A split current transformer for 1000 A at 50 Hz needs the fixed, U-shaped part of its magnetic path. Two coil formers, with bores 16.5 x 12.5 mm at the waist, slide over the legs on centres 111 mm apart; each has a 1.6 mm bevel at its foot. Measured from the yoke's underside, the pole faces lie at 160.9 mm, where a straight steel bar 130 mm long and 16 mm deep is pressed on with only about 4 N a joint. Plastic ribs carry the underside between 29.8 and 44.7 mm from the centre and take a 200 N push. The coils total 5,000 turns and need 17.7 V. It works in a dry cabinet, and 20,000 are needed a year.

Flux should follow the steel's grain through both legs and the yoke, so the core is wound from grain-oriented strip instead of stamped as a U. The strip is wound into a ring of twice the height, annealed, bonded and cut across, which yields two cores.

The legs are 16 x 12 mm and leave 0.25 mm a side at the formers' waists. That section carries 17.7/(4.44 x 50 x 5000 x 0.000192) = 0.083 T, far below saturation.

The inside corners have a 2 mm radius, which the formers' bevels clear. An even 16 mm build makes the outside radius 18 mm. The underside then stays flat to 45.5 mm from the centre, just past the last supporting rib.

A 4 N joint can't pull uneven faces together. Both tips are therefore ground in one pass, so that they lie in one plane.

CAD program (FreeCAD, mm):

```python
"""U core."""

import math

import FreeCAD as App
import Part
from FreeCAD import Vector

HEIGHT = 200
LEG_X, CORE_W, CORE_T, CORE_R, YOKE_Z, TIP_Z = 55.5, 16, 12, 2, 17.5, 178.4


def core_outline(grow=0):
    """The outside of the U core, from the yoke's underside up, wider by grow at each side."""
    x = LEG_X + grow + CORE_W / 2
    top = TIP_Z - YOKE_Z
    r = CORE_R + CORE_W + grow
    m = r * (1 - math.sqrt(0.5))
    outline = [
        Part.LineSegment(Vector(-x, 0, top), Vector(-x, 0, r)),
        Part.Arc(Vector(-x, 0, r), Vector(-x + m, 0, m), Vector(-x + r, 0, 0)),
        Part.LineSegment(Vector(-x + r, 0, 0), Vector(x - r, 0, 0)),
        Part.Arc(Vector(x - r, 0, 0), Vector(x - m, 0, m), Vector(x, 0, r)),
        Part.LineSegment(Vector(x, 0, r), Vector(x, 0, top)),
        Part.LineSegment(Vector(x, 0, top), Vector(-x, 0, top)),
    ]
    return Part.Face(Part.Wire([c.toShape() for c in outline]))


core = core_outline().translated(Vector(0, -CORE_T / 2, 0)).extrude(Vector(0, CORE_T, 0))

window_w = 2 * LEG_X - CORE_W
window = Part.makeBox(window_w, 2 * CORE_T, HEIGHT, Vector(-window_w / 2, -CORE_T, CORE_W))
# the four edges along Y
window = window.makeFillet(CORE_R, [e for e in window.Edges if abs(e.CenterOfMass.y) < 0.01])
core = core.cut(window)

result = core
Part.show(result)
```
